- One of four rods that carry a sprung suction head under a robot's tool frame.
- Datum: the top of the head's carrier plate; the rod stands upright on it.
- An M8 screw comes up through the plate and stands out 14.4 mm. It must be tightened with the rod already in its guide.
- Guide: a bronze bush, 20 mm bore, from 112 to 197 mm above the datum when the head hangs at rest. The rod hangs on the bush's top.
- The frame's upper plate is 232 mm above the datum. The rod must strike it after 25 mm of travel.
- Round the rod sits a spring of 22 mm inside diameter.
- At one rod a sensor with 2 mm range looks in from the side, 204.5 mm up, its tip 15 mm from the rod's axis. It must see the rod at rest and lose it well before full stroke.
- Dust; a stroke every 10 s. 800 a year.

The rod's length follows from its two stops. The shank is 197 mm, so that the head rests on the bush; the head is 10 mm high, which leaves 25 mm to the upper plate. At 28 mm across, the head passes 1 mm from the sensor. After about 10 mm of stroke it has risen out of view, and the sensor faces the thinner shank 5 mm away and loses it.

I turn it from C45 in one piece, on a centre, because it is long for its diameter. The shank is 19.74 mm before 10 microns of hard chrome, which wears well in dust and leaves play for four rods to run together. The lower end has an M8 thread, 19 mm deep, for the screw's 14.4 mm. Since the rod is tightened in place, the head has two 4 mm holes for a pin spanner; flats on the shank would scrape the bush from 87 mm up, and below that the spring would cover them.

CAD program (CadQuery, mm):

```python
"""Guide rod."""

import math
import cadquery as cq

PITCH = {3: 0.5, 4: 0.7, 5: 0.8, 6: 1, 8: 1.25, 10: 1.5, 12: 1.75, 16: 2, 20: 2.5, 25: 1.5, 30: 1.5}
TAP_DRILL = {3: 2.5, 4: 3.3, 5: 4.2, 6: 5, 8: 6.8, 10: 8.5, 12: 10.2, 16: 14, 20: 17.5, 25: 23.5, 30: 28.5}

DECK = 15
ROD_D = 20
ROD_HEAD = (28, 10)
STROKE = 25
CARRIER_Z = -247
ROD_THREAD = 19
ROD_CENTRE = 10
ROD_LENGTH = -CARRIER_Z - DECK - STROKE - ROD_HEAD[1]
ROD_PLAY = 0.26

shank, head, high = (ROD_D - ROD_PLAY) / 2, ROD_HEAD[0] / 2, ROD_LENGTH + ROD_HEAD[1]
profile = [
    (0, ROD_CENTRE / 2 / math.tan(math.radians(30))),
    (ROD_CENTRE / 2, 0),
    (shank - 1, 0),
    (shank, 1),
    (shank, ROD_LENGTH),
    (head, ROD_LENGTH),
    (head, high),
    (0, high),
]
guide = cq.Workplane("XZ").polyline(profile).close().revolve(360, (0, 0, 0), (0, 1, 0))

# end
guide = guide.cut(cq.Workplane("XY").circle(8 / 2).extrude(ROD_THREAD))
guide = guide.cut(cq.Workplane("XY").circle(TAP_DRILL[8] / 2).extrude(ROD_THREAD + 3 * PITCH[8]))

# spanner holes
guide = guide.cut(
    cq.Workplane("XY", origin=(0, 0, high)).pushPoints([(-9, 0), (9, 0)]).circle(4 / 2).extrude(-5)
)

result = guide
```
